The rocking shaft of an industrial contactor turns on two of these pins, one at each end. Each stands in a 10 mm hole in a 3 mm steel bracket, on the shaft's axis, and never needs to come out.

Measured inward from the bracket's inner face, a nylon plug in the shaft's end runs from 2.25 to 15.75 mm. Its bore is 10 mm and its face 20 mm square. The plug sits only lightly in the shaft, so the pin must also stop it working out, with 0.25 mm of play at each end. At assembly, bracket and pin slide into the plug together.

Outside the bracket, stay within 3 mm of its face, to clear the socket on a mounting bolt.

The shaft rocks 10°, 1,000 times an hour, 2.5 million times in all, in dusty air at 40 °C. Allow 130 N across one pin: three contacts at 30.5 N plus the return spring. We need 4,000 a year.

The pin has to be journal, end stop and permanent fixture in one, so I turn it from S235 bar in a single piece and zinc it.

The journal is 9.7 mm in a 10 mm bore, which leaves 0.3 mm for dust and slight misalignment. It is 14 mm long and so passes right through the plug. A 1 mm chamfer leads it in.

A collar 16 mm across and 2 mm thick lies against the bracket. It leaves the 0.25 mm of end play and covers enough of the plug's face to keep the plug in the shaft.

Behind the collar a 10 mm tail fills the bracket's hole. Its end is riveted over to a head 14 mm across and 1.5 mm high. That grips the sheet between head and collar, needs no nut that could shake loose, and stays inside the 3 mm allowed.

With 130 N acting 7 mm from the collar, the journal sees 910 N mm / 90 mm³ = 10 MPa.

The model, in FreeCAD:

```python
"""Pivot pin. With its tail riveted over the bracket."""

import FreeCAD as App
import Part
from FreeCAD import Vector

BRACKET_T = 3
COLLAR_D, COLLAR_T, PIVOT_HEAD = 16, 2, (14, 1.5)
PIVOT_D, JOURNAL_D, JOURNAL_L = 10, 9.7, 14


def edges_at(shape, z):
    """The edges centred at height z."""
    return [e for e in shape.Edges if abs(e.CenterOfMass.z - z) < 1e-6]


top = COLLAR_T + JOURNAL_L
r, end = PIVOT_HEAD[0] / 2, -BRACKET_T - PIVOT_HEAD[1]

head = Part.makeCylinder(r, PIVOT_HEAD[1], Vector(0, 0, end))
head = head.makeFillet(0.8, edges_at(head, end))

pivot = Part.makeCylinder(PIVOT_D / 2, BRACKET_T, Vector(0, 0, -BRACKET_T))
collar = Part.makeCylinder(COLLAR_D / 2, COLLAR_T)

journal = Part.makeCylinder(JOURNAL_D / 2, JOURNAL_L, Vector(0, 0, COLLAR_T))
journal = journal.makeChamfer(1, edges_at(journal, top))

result = collar.multiFuse([pivot, head, journal]).removeSplitter()
Part.show(result)
```
